- Job: join two lengths of a deep sheet-metal beam, from inside, on one of its two webs.
- The webs are 3 mm thick and meet with a 1 mm gap. Datum: the joint line, 472 mm above the floor.
- Each web has three 9 mm holes for M8 bolts, 22 mm from the joint line, at heights -182, 0 and +182.
- Bending at the joint: 0.27 kN m for this web.
- A chain runs inside the beam, and its side is 15.4 mm from the web's inner face. Nobody can hold a spanner in there.
- Room in height: from -225 to +225.
- 80 are needed a year.

With no access inside, the plate must carry the threads itself. I cut it from 9.5 mm S235 and tap six M8 holes through it. That is more than one bolt diameter of thread, and it leaves 5.8 mm to the chain. An M8 x 12 bolt through the 3 mm web ends inside the plate, so no tip reaches toward the chain.

The bolts sit as the webs dictate, three on each side of the joint. The outer ones are 364 mm apart in height, so 0.27 kN m puts only 0.74 kN on each, which clamping friction can hold. The plate is 90 x 420 mm, which leaves 23 mm from the side bolts' centres to the edge and 28 mm at the ends. Corners are rounded to 8 mm. Laser cutting, tapping and zinc plating finish it, with no bending or welding.

The part in CadQuery (millimetres):

```python
"""Splice plate."""

import cadquery as cq

T10 = 9.53
SPLICE_W = 90
SPLICE_H = 420
SPLICE_GRID = (44, 182, 2, 3)

result = (
    cq.Workplane("XY")
    .rect(SPLICE_W, SPLICE_H)
    .extrude(T10)
    .edges("|Z")
    .fillet(8)
    .faces(">Z")
    .workplane(origin=(0, 0, T10))
    .rarray(*SPLICE_GRID)
    .hole(8)  # M8
)
```
